Two like plates, one each side of an arm, turn a cylinder's push into the tilt of a breaker. Design the plate.

Origin at the pivot on the arm, x towards the link's pin.

- Three steel bosses, 56 mm in diameter, are welded into the plate: at (0, 0) for the pivot, (264, 0) for the push link and (180, 51) for the cylinder.
- At the end of travel, a boss of 70 mm diameter on the tool's hinge comes to (111, −28), in the plate's own plane.
- The cylinder pushes with up to 33 kN and pulls with up to 23 kN on each plate. In the worst position the pivot then pulls with 17 kN along x and 9 kN across it.
- The breaker shakes the linkage all day, in dust and rubble.
- 200 plates a year.

A straight bar between the pivot and the link's pin would run into the hinge boss. The plate therefore arches over it: the lower edge is an arc of R125 whose top lies about 15 mm above the pin line, and it passes the boss with some 6 mm to spare.

At the arch the plate is about 75 mm deep and 12 mm thick. The pivot's forces bend it there with 17 kN × 53 mm + 9 kN × 126 mm = 2.0 kN m. With the pull along the plate that makes about 200 MPa. S355 bears that, but its life under the shaking is to be tested.

Round each boss the outline is an arc that leaves 12 to 14 mm of plate for the weld. The holes are 0.4 mm over the bosses. The plate is laser cut and flat, so one drawing serves both sides.

CAD program (build123d, mm):

```python
"""Rocker."""

import math
from build123d import *

LOBE = "lobe"  # in an outline: an arc about this point, in place of a corner
WELD_GAP = 0.4  # a plate's hole over the boss that is welded into it
BOSS_D = {25: 56, 30: 56, 40: 70}
ROCKER, ROCKER_EYE, ROCKER_T = 264, (180, 51), 12
ROCKER_SIDE = [(0, 0, 40, LOBE), (125, 42, 125), (ROCKER, 0, 40, LOBE), (*ROCKER_EYE, 42, LOBE), (75, 88, 150)]


def outline(points):
    """A closed sketch. (x, y) is a corner, (x, y, r) a rounded corner, (x, y, r, LOBE) an arc about that point."""
    if sum(a[0] * b[1] - a[1] * b[0] for a, b in zip(points, [*points[1:], points[0]])) < 0:
        points = points[::-1]
    runs = []
    for a, b in zip(points, [*points[1:], points[0]]):
        ra, rb = (p[2] if len(p) == 4 else 0 for p in (a, b))
        heading = math.atan2(b[1] - a[1], b[0] - a[0]) + math.asin((ra - rb) / math.dist(a[:2], b[:2]))
        along = Vector(math.cos(heading), math.sin(heading))
        out = Vector(along.Y, -along.X)
        runs.append([Vector(a[:2]) + out * ra, Vector(b[:2]) + out * rb, along])
    arcs = []
    for before, after, p in zip([runs[-1], *runs], runs, points):
        if len(p) == 3:
            back = p[2] * math.tan(math.radians(before[2].get_angle(after[2])) / 2)
            before[1], after[0] = before[1] - before[2] * back, after[0] + after[2] * back
        if len(p) > 2:
            arcs.append(Edge.make_tangent_arc(before[1], before[2], after[0]))
    return Face(Wire([*(Edge.make_line(a, b) for a, b, _ in runs), *arcs]))


def boss_hole(at, pin_d):
    return (*at, BOSS_D[pin_d] + WELD_GAP)


points = ROCKER_SIDE
t = ROCKER_T
holes = [boss_hole((0, 0), 30), boss_hole((ROCKER, 0), 30), boss_hole(ROCKER_EYE, 30)]
windows = ()

with BuildPart() as part:
    with BuildSketch():
        if isinstance(points, list):
            add(outline(points))
        else:
            Circle(points / 2)
        for x, y, d in holes:
            with Locations((x, y)):
                Circle(d / 2, mode=Mode.SUBTRACT)
        for window in windows:
            add(outline(window), mode=Mode.SUBTRACT)
    extrude(amount=t)

result = part.part
```
